The front lens of a radar head sits in a printed plastic neck. A hand-turned retaining ring with an M62 × 1 female thread in bare 6061 aluminium holds it there and comes off whenever crews swap lenses. Provide a male thread on the neck that survives this.

Measure from the shoulder above the neck. The lens pocket inside the neck is Ø51.2, and the neck needs at least 2.5 mm of wall round it; its outside will be made to suit your part. The retaining ring's inner floor lies 9 mm from the shoulder, and your part must not touch it, or the lens would be left loose.

The thread takes only hand tightening, which presses the lens upward. Use is indoors, sometimes dusty. 50 a year.

The job is a hard-wearing thread on a soft printed neck, so I turn a sleeve from 6061 tube, thread it M62 × 1, have it hard-anodised and bond it on. Left bare, it would gall on the ring's bare aluminium, the sooner with dust in the thread. The coating is 25 µm thick. Half of that grows outward, which adds 4 × 0.0125 = 0.05 mm to the pitch diameter, so the thread is cut that much smaller first.

Its bore divides the space between lens pocket and thread. At Ø57, less a glue gap of 0.15 mm all round, the neck is Ø56.7 and keeps (56.7 − 51.2) / 2 = 2.75 mm of wall. The sleeve has 2.5 mm from bore to thread crest, which leaves nearly 2 mm under the thread's root.

It is 8.5 mm long. One end rests on the shoulder, and 0.5 mm stays free to the retaining ring's floor, so tightening always acts on the lens.

Both ends of the thread have 0.7 mm chamfers, which help the ring to start straight. The bore's edges are broken by 0.3 mm so that the sleeve slides over the neck without scraping off the glue.

The part in build123d (millimetres):

```python
"""Thread sleeve. Bonded on the printed neck, for the lens's retaining ring. The neck's shoulder is at z = -151, and the sleeve reaches down from it"""

import math
from build123d import *

HEAD_THREAD = 62
SLEEVE_BORE = 57
CAGE_RING_FOOT = -151
CAGE_END = -159.5


def chamfered(outline):
    """An outline of (diameter, z) corners, with a chamfer drawn wherever a corner has a third number."""
    points = []
    for k, (d, z, *size) in enumerate(outline):
        for near_d, near_z, *_ in (outline[k - 1], outline[(k + 1) % len(outline)]) if size else ():
            share = size[0] / math.hypot((near_d - d) / 2, near_z - z)
            points.append((d + (near_d - d) * share, z + (near_z - z) * share))
        points += [] if size else [(d, z)]
    return points


def turn(outline, plane=Plane.XY, mode=Mode.ADD):
    """Revolves an outline of (diameter, z) corners about the plane's normal."""
    with BuildSketch(Plane(plane.origin, plane.x_dir, -plane.y_dir)) as half:
        Polygon(*[(d / 2, z) for d, z in chamfered(outline)], align=None)
    revolve(half.sketch, Axis(plane.origin, plane.z_dir), mode=mode)


# Sizes after hard anodising, 25 µm thick; before it, the thread's pitch diameter is cut 0.05 smaller
SLEEVE_OUTLINE = [(SLEEVE_BORE, CAGE_RING_FOOT, 0.3), (HEAD_THREAD, CAGE_RING_FOOT, 0.7), (HEAD_THREAD, CAGE_END, 0.7), (SLEEVE_BORE, CAGE_END, 0.3)]

with BuildPart() as sleeve:
    turn(SLEEVE_OUTLINE)

result = sleeve.part
```
